A 200 W servo motor in a robot's elbow drives a 48-tooth HTD 5M pulley, 78 mm away and without flanges, through a 9 mm wide belt, and needs a pulley that makes the driven shaft turn at half its speed. The motor's shaft is 14 mm with a 5 mm key and stands 12 mm out of a 16 mm shoulder; a 45 mm washer screwed to its end holds the pulley and guides the belt on that side. It sees 1.3 N m at peak and 5500 rpm, starting and reversing all day under a closed cover; 400 a year.

The ratio fixes 24 teeth. At 78 mm centres the belt wraps about 152° of the pulley, so ten teeth share a pull of 1.3 / 0.019 = 68 N. Aluminium 6061 is enough for that and adds little inertia to a motor that reverses constantly. The blank is turned, the grooves are milled and the keyway is broached.

The pulley is 13 mm long on 12 mm of shaft. It stands 1 mm proud, so the washer clamps the pulley and not the shaft's end.

The large pulley has no flanges, so this one must guide the belt on both sides. One flange, 42 mm across, is turned on at the motor's side. The washer is the other, which lets the belt slide on before the washer is fitted. The face between them is 10.5 wide, 1.5 more than the belt. An 18.5 mm boss bears on the shaft's shoulder.

The model, in build123d:

```python
"""J4 motor pulley. A flanged pulley, keyed to the motor's shaft (keyway as wide as in DIN 6885, but 2.5 deep instead of 2.3).

z = 0 is the boss's face on the shaft's shoulder, and z runs toward the shaft's end."""

from math import acos, atan2, cos, degrees, hypot, pi, radians, sin, tan
from typing import NamedTuple
from build123d import *

LEAD_IN = 0.5
Z = Vector(0, 0, 1)


def polar(r, angle):
    return r * cos(radians(angle)), r * sin(radians(angle))


def ring(pcd, count, start=0):
    return [polar(pcd / 2, start + 360 * k / count) for k in range(count)]


class Servo(NamedTuple):
    """Sizes of a housed AC servo. Its lengths count from its own flange face, not from the pulley's z = 0."""
    frame: float
    flange: float
    stator: float  # where the stator, the brake and the encoder end
    brake: float
    length: float
    pilot: float
    pilot_height: float
    pcd: float
    screw: int
    shaft: float
    shaft_length: float
    key: float
    end_screw: int
    plug_at: float


SERVO60 = Servo(60, 7, 62, 92, 112, 50, 3, 70, 4, 14, 22, 5, 3, 78)
BELT_PITCH = 5
PITCH_LINE = 0.57
GROOVE_D, GROOVE_DEPTH = 3.2, 2.1
PULLEY_BOSS, PULLEY_FLANGE, PULLEY_FACE = 1, 1.5, 10.5
PULLEY_LENGTH = PULLEY_BOSS + PULLEY_FLANGE + PULLEY_FACE
J4_MOTOR_TEETH = 24


def at_z(z):
    return Plane.XY.offset(z)


def outline(plane, points):
    """A closed sketch through points (u, v); (u, v, r) rounds that corner."""
    turns = []
    for before, p, after in zip(points[-1:] + points[:-1], points, points[1:] + points[:1]):
        here = Vector(p[0], p[1])
        a, b = (Vector(before[0], before[1]) - here).normalized(), (Vector(after[0], after[1]) - here).normalized()
        r, half = p[2] if len(p) > 2 else 0, acos(max(-1, min(1, a.dot(b)))) / 2
        turns.append([here + a * (r / tan(half)), here + (a + b).normalized() * (r / sin(half) - r), here + b * (r / tan(half))] if r else [here])
    edges = []
    for turn, following in zip(turns, turns[1:] + turns[:1]):
        if len(turn) > 1:
            edges.append(Edge.make_three_point_arc(*turn))
        if (following[0] - turn[-1]).length > 1e-6:
            edges.append(Edge.make_line(turn[-1], following[0]))
    return plane * Face(Wire(edges))


def span(plane, u0, u1, v0, v1, r=0):
    return outline(plane, [(u1, v1, r), (u0, v1, r), (u0, v0, r), (u1, v0, r)])


def lobes(plane, a, ra, b, rb):
    """Two circles and their tangents: a belt's line, or a slot."""
    way, wrap = degrees(atan2(b[1] - a[1], b[0] - a[0])), degrees(acos((ra - rb) / hypot(b[0] - a[0], b[1] - a[1])))
    first = [Vector(*a) + Vector(*polar(ra, way + t)) for t in (wrap, 180, -wrap)]
    second = [Vector(*b) + Vector(*polar(rb, way + t)) for t in (-wrap, 0, wrap)]
    return plane * Face(Wire([Edge.make_three_point_arc(*first), Edge.make_line(first[2], second[0]), Edge.make_three_point_arc(*second), Edge.make_line(second[2], first[0])]))


def turned(points, plane=Plane.XY):
    """Half section of a round piece about the plane's normal: points (diameter, height) or (diameter, height, radius)."""
    return outline(Plane(plane.origin, x_dir=plane.x_dir, z_dir=-plane.y_dir), [(p[0] / 2, *p[1:]) for p in points])


def chamfered(steps, bore=0, c=LEAD_IN):
    """Half section of a shaft from steps (diameter, from, to), with a lead-in at each end and each rising shoulder."""
    points = []
    for k, (d, start, end) in enumerate(steps):
        before, after = steps[k - 1][0] if k else bore, steps[k + 1][0] if k + 1 < len(steps) else bore
        points += [(d - 2 * c, start), (d, start + c)] if d - before > 2 * c + 0.5 else [(d, start)]
        points += [(d, end - c), (d - 2 * c, end)] if d - after > 2 * c + 0.5 else [(d, end)]
    return [(bore, steps[0][1]), *points, (bore, steps[-1][2])]


def pulley_d(teeth):
    return teeth * BELT_PITCH / pi - 2 * PITCH_LINE


def groove_spots(teeth):
    return ring(pulley_d(teeth) - 2 * GROOVE_DEPTH + GROOVE_D, teeth)


def grooves(z, teeth):
    return [lobes(at_z(z), p, GROOVE_D / 2, (p[0] * 1.2, p[1] * 1.2), GROOVE_D / 2) for p in groove_spots(teeth)]


def keyway_top(servo):
    return servo.shaft / 2 + servo.key / 2


def pulley_steps(teeth, servo):
    flange = PULLEY_BOSS + PULLEY_FLANGE
    return [(servo.shaft + 4.5, 0, PULLEY_BOSS), (round(pulley_d(teeth)) + 5, PULLEY_BOSS, flange), (pulley_d(teeth), flange, PULLEY_LENGTH)]


teeth = J4_MOTOR_TEETH
servo = SERVO60

with BuildPart() as part:
    revolve(turned(chamfered(pulley_steps(teeth, servo), servo.shaft, 0.3)), Axis.Z)
    extrude(grooves(PULLEY_LENGTH, teeth), PULLEY_FACE, -Z, mode=Mode.SUBTRACT)
    extrude(span(at_z(0), 0, keyway_top(servo), -servo.key / 2, servo.key / 2), PULLEY_LENGTH, mode=Mode.SUBTRACT)

result = part.part
```
